Each foot of a toy robot has a last gear that turns its wheel axle, so 200,000 are needed a year. The axle is 2.5 mm steel wire with a knurl. The driving pinion has 10 teeth of module 0.5, shifted by +0.3, on a centre 12 mm from the axle, and must turn 3.8 times as fast. Depths count from the outer face of the motor plate: the plate's inner face is at 2 mm, the pinion's teeth run from 7.8 to 11.3 mm, and a 5.5 mm boss of the case at 11.25 mm takes end thrust. The pinion's own larger wheel turns at 5.3 to 7.8 mm depth, and its tips come within 2.65 mm of the axle's centre. The gear runs at about 140 rpm in grease, and sees up to 0.085 N m if the wheel is held.

A ratio of 3.8 on a 10-tooth pinion means 38 teeth, shifted by -0.3 so that the centres stay at 12 mm. At 0.085 N m the tooth force is 85 / 9.5 = 9 N, or about 20 MPa at the root of a 2.5 mm face. Moulded acetal bears that and runs quietly in grease.

The teeth sit at 8.6 to 11.1 mm, within the pinion's length. A long hub reaches back to 2.15 mm. So the gear has 0.15 mm at each end, between plate and boss, and locates the axle without washers.

The hub is only 4.1 mm across, because the neighbouring wheel passes 2.65 mm from the centre; about 0.55 mm stays free. Its 2.45 mm bore is pressed on the knurl.

The gate lies on the face, 4.5 mm from the centre: the teeth stay clean, and the scar runs outside the thrust boss.

CAD program (CadQuery, mm):

```python
"""Axle gear."""

import math
import cadquery as cq

RIB_DRAFT = 0.5
MODULE, BACKLASH, SHIFT = 0.5, 0.07, 0.3
AXLE_GEAR_Z = 38
WHEEL_W = 2.5
AXLE_D = 2.5
FOOT_PLATE_T = 2
FOOT_BOX_IN = 11.7
FOOT_LAYERS = (2.3, 5.3, 8.6)  # first gear, second gear, axle gear
AXLE_GEAR_TOP = FOOT_LAYERS[2] + WHEEL_W  # a boss of the case takes its thrust, and the gate's scar runs 0.6 clear


def tan(angle):
    return math.tan(math.radians(angle))


def polar(radius, angle):
    return radius * math.cos(math.radians(angle)), radius * math.sin(math.radians(angle))


def pin(d, tip, root, draft=RIB_DRAFT):
    """A round post along Z that is d across at its tip."""
    return (
        cq.Workplane("XZ")
        .polyline([(0, tip), (d / 2, tip), (d / 2 + abs(root - tip) * tan(draft), root), (0, root)])
        .close()
        .revolve(360, (0, 0, 0), (0, 1, 0))
    )


def teeth(count, shift, z0, z1):
    """An involute spur gear with a tooth on +X."""
    pitch = MODULE * count / 2
    base, tip, root = pitch * math.cos(math.radians(20)), pitch + MODULE * (1 + shift - 0.12 * (shift > 0)), pitch - MODULE * (1.25 - shift)
    involute = lambda r: math.tan(a := math.acos(min(base / r, 1))) - a
    half = lambda r: math.degrees((MODULE * (math.pi / 2 + 2 * shift * tan(20)) - BACKLASH) / (2 * pitch) + involute(pitch) - involute(r))
    radii = (root, (max(root, base) + tip) / 2, tip)
    profile = cq.Workplane("XY", origin=(0, 0, z0)).moveTo(*polar(root, -half(root)))
    for k in range(count):
        rise, fall = ([polar(r, 360 * k / count + way * half(r)) for r in radii] for way in (-1, 1))
        if k:
            profile = profile.lineTo(*rise[0])
        profile = profile.threePointArc(rise[1], rise[2]).lineTo(*fall[2]).threePointArc(fall[1], fall[0])
    return profile.close().extrude(z1 - z0)


gear = (
    teeth(AXLE_GEAR_Z, -SHIFT, FOOT_LAYERS[2], AXLE_GEAR_TOP)
    .union(pin(4.1, FOOT_PLATE_T + 0.15, FOOT_BOX_IN - 1))
    .faces("<Z")
    .workplane(origin=(0, 0, 0))
    .hole(AXLE_D - 0.05)  # pressed on the axle's knurl
)

result = gear
```
